- Links a guide block to the carriage plate above it, reaching round the outer edge of a fixed sheet cover.
- Datum: top of the block, on the guide's centre line; outboard is positive.
- Block: four M12 threads, 80 mm apart along the rail and 100 mm across.
- Carriage plate: seat 101 mm above the datum, with a row of four M8 screws at 50 mm pitch, 104 mm outboard.
- Cover: its outer lip stands 86 mm outboard and ends 28 mm above the datum. Posts inside begin 67 mm inboard.
- Load: 8 kN up or down, with allowance for uneven sharing.
- Both seats must be flat and parallel.
- 360 a year.

The path runs under the lip and up outside it, which is an L. S235 angle of 200 × 200 × 22 mm already has that form, so I saw off 200 mm of it, saw its legs down to 180 and 105 mm, and mill only the two seating faces, taking 2 mm off each.

The level leg is 20 mm thick and passes 8 mm below the cover's lip. The upright is 22 mm thick and stands 7 mm outside it. The angle's rolled root, with a radius of 18 mm that the program leaves out, comes closest: 3 mm from the lip's lower edge. The inner end stops 65 mm inboard, short of the posts.

Taking the load at the block's middle, the lever to the upright is 93 mm. The leg then sees 8,000 × 93 / (200 × 20² / 6) = 56 MPa, well below the 235 MPa yield. The M8 holes are tapped 18 mm deep in the upright's top, so the screws go in from above the carriage. With the load taken at the block's middle, this joint is the weak spot. An upward pull tips the upright on its outer edge, 11 mm from the screws and 115 mm from the load, and each screw sees 8,000 × 115 / 11 / 4 = 21 kN. Grade 8.8 is preloaded to only about 17 kN, so I choose screws of grade 12.9, tightened to 40 N m for about 28 kN, a third more than the 21 kN. They reach 16 mm into the upright, twice their diameter, so the threads in its mild steel hold that too.

The part in build123d (millimetres):

```python
"""Block bracket."""

import math
from functools import cache
from typing import NamedTuple
from build123d import *

SIDES = (-1, 1)
PITCH = {3: 0.5, 4: 0.7, 5: 0.8, 6: 1, 8: 1.25, 10: 1.5, 12: 1.75, 16: 2, 18: 1, 20: 2.5, 22: 1.5}
CLEAR = {3: 3.4, 4: 4.5, 5: 5.5, 6: 6.6, 8: 9, 10: 11, 12: 13.5, 16: 17.5}
TAP_DRILL = {3: 2.5, 4: 3.3, 5: 4.2, 6: 5, 8: 6.8, 10: 8.5, 12: 10.2, 16: 14, 18: 17, 20: 17.5, 22: 20.5}
LEAD_IN = 0.8
POINT = 0.3
FOOT_T = 20
TUBE_H = 100
BED_TOP = FOOT_T + TUBE_H
SEAT_T = 20
GUIDE_Y = 240
GUIDE_Z = BED_TOP + SEAT_T
BLOCK_H = 60
BLOCK_HOLES = (80, 100)
CARRIAGE_T = 30
DECK = 330
BRACKET_L = 200
BRACKET_Y = (175, 355)
BRACKET_LEG = 20
BRACKET_WALL = 22
BRACKET_SCREW_PITCH = 50
BRACKET_SEAT = 1  # depth of the milled seats under the carriage plate
BRACKET_H = DECK - CARRIAGE_T + BRACKET_SEAT - GUIDE_Z - BLOCK_H
WAY = {"+X": Vector(1, 0, 0), "-X": Vector(-1, 0, 0), "+Y": Vector(0, 1, 0), "-Y": Vector(0, -1, 0), "+Z": Vector(0, 0, 1), "-Z": Vector(0, 0, -1)}


def facing(way, at=(0, 0, 0), across=None):
    """The plane through at that looks along way."""
    return Plane(at, x_dir=across or ((0, 1, 0) if way[1] == "X" else (1, 0, 0)), z_dir=WAY[way])


def spot(way, level, u=0, v=0):
    """The point at that level along an axis; u and v are the two other coordinates, in the order x, y, z."""
    return Vector({"X": (level, u, v), "Y": (u, level, v), "Z": (u, v, level)}[way[-1]])


def polar(radius, angle):
    return radius * math.cos(math.radians(angle)), radius * math.sin(math.radians(angle))


def corners(way, centre, width, height):
    return [Vector(centre) + spot(way, 0, a * width / 2, b * height / 2) for a in SIDES for b in SIDES]


def spaced(pitch, count, middle=0):
    return [middle + pitch * (k - (count - 1) / 2) for k in range(count)]


def oblong(u, v, width, height, radius):
    """A rectangle with round corners, as the circles that its outline runs round."""
    return [(u + a * (width / 2 - radius), v + b * (height / 2 - radius), radius) for a, b in ((-1, -1), (1, -1), (1, 1), (-1, 1))]


def band(way, level, circles, inset=0):
    """The outline that runs anticlockwise round circles (u, v, radius); a negative radius is a hollow."""
    circles = [(u, v, r - inset) for u, v, r in circles]
    turns, edges = [], []
    for (u0, v0, r0), (u1, v1, r1) in zip(circles, circles[1:] + circles[:1]):
        turns.append(math.degrees(math.atan2(v1 - v0, u1 - u0) - math.acos((r0 - r1) / math.hypot(u1 - u0, v1 - v0))))
    rim = lambda k, angle: spot(way, level, *circles[k][:2]) + spot(way, 0, *polar(circles[k][2], angle))
    for k, turn in enumerate(turns):
        sweep = (turn - turns[k - 1]) % 360 if circles[k][2] > 0 else -((turns[k - 1] - turn) % 360)
        edges.append(Edge.make_three_point_arc(rim(k, turn - sweep), rim(k, turn - sweep / 2), rim(k, turn)))
        edges.append(Edge.make_line(rim(k, turn), rim((k + 1) % len(circles), turn)))
    return Wire(edges)


def slab(way, circles, start, end):
    return Solid.extrude(Face(band(way, start, circles)), spot(way, end - start))


def turned(profile, on=Plane.XY):
    """The solid of revolution of (radius, z) corners about the plane's normal."""
    return on * Solid.revolve(Face(Wire.make_polygon([(r, 0, z) for r, z in profile])), 360, Axis.Z)


class Cut(NamedTuple):
    """A machined feature. It goes depth into the work under its points, and clears over above them; way looks out of the work."""
    kind: str
    way: str
    points: list
    size: float
    depth: float
    over: float = 0
    circles: list = None
    cored: float = 0
    island: float = 0


def drilled(way, points, diameter, depth, over=0):
    return Cut("drill", way, points, diameter, depth, over)


def tapped(way, points, thread, depth, over=0):
    return Cut("tap", way, points, thread, depth, over)


def faced(way, level, circles, over):
    """A face that is milled right across, at least as far as the outline."""
    return Cut("face", way, [spot(way, level)], 0, 0, over, circles)


def pilot_depth(cut):
    return cut.depth + (2 * PITCH[cut.size] if cut.kind == "tap" else 2 if cut.kind == "ream" else 0)


def drill_size(cut):
    return TAP_DRILL[cut.size] if cut.kind == "tap" else round(cut.size - (0.1 if cut.size <= 6 else 0.2), 1) if cut.kind == "ream" else cut.size


def cutters(cut):
    r, top, floor, end = cut.size / 2, cut.over, -cut.depth, -pilot_depth(cut)
    if cut.circles:
        at, sign = cut.points[0].dot(spot(cut.way, 1)), int(cut.way[0] + "1")
        return [slab(cut.way, cut.circles, at + sign * floor, at + sign * top)]
    pilot = drill_size(cut) / 2
    flat, piloted = [(r, top), (r, floor), (cut.island / 2, floor)], [(r, top), (r, floor), (pilot, floor), (pilot, end), (0, end - 2 * POINT * pilot)]
    wall = {"drill": [(r, top), (r, floor), (0, floor - POINT * cut.size)], "seat": [(r + LEAD_IN, 0), (r, -LEAD_IN), *flat[1:]], "tap": piloted,
            "ream": piloted}.get(cut.kind, flat)
    tool = turned([(cut.island / 2, top), *wall])
    return [facing(cut.way, point) * tool for point in cut.points]


def machine(*cuts):
    """Takes the features out of the part that is being built."""
    for cut in cuts:
        add(cutters(cut), mode=Mode.SUBTRACT, clean=False)


BRACKET_W, BRACKET_SKIM = BRACKET_Y[1] - BRACKET_Y[0], BRACKET_WALL - BRACKET_LEG
BRACKET_TOOLING = [(side * 80, BRACKET_Y[1] - GUIDE_Y, 0) for side in SIDES]
BRACKET_CUTS = [faced("-Z", 0, oblong(0, BRACKET_W / 2, BRACKET_L + 4, BRACKET_W + 4, 1), BRACKET_SKIM),
                drilled("-Z", corners("Z", (0, BRACKET_Y[1] - GUIDE_Y, 0), *BLOCK_HOLES), CLEAR[12], BRACKET_LEG + 1),
                drilled("-Z", BRACKET_TOOLING, 8.5, BRACKET_LEG + 1),
                faced("+Z", BRACKET_H, oblong(0, BRACKET_WALL / 2, BRACKET_L + 4, BRACKET_WALL + 4, 1), BRACKET_SKIM),
                tapped("+Z", [(x, BRACKET_WALL / 2, BRACKET_H) for x in spaced(BRACKET_SCREW_PITCH, 4)], 8, 18)]  # for screws of grade 12.9


@cache
def make_block_bracket():
    """An angle whose leg reaches under the rail cover to its guide block.

    z = 0 is the block's top; y runs inboard from the upright's outer face, so the guide's centre line is at y = 115. The rolled root radius is not drawn.
    """
    low, high = -BRACKET_SKIM, BRACKET_H + BRACKET_SKIM
    with BuildPart() as part:
        with BuildSketch(Plane.YZ):
            Polygon((0, low), (BRACKET_W, low), (BRACKET_W, BRACKET_LEG), (BRACKET_WALL, BRACKET_LEG), (BRACKET_WALL, high), (0, high), align=None)
        extrude(amount=BRACKET_L / 2, both=True)
        machine(*BRACKET_CUTS)
    return part.part


result = make_block_bracket()
```
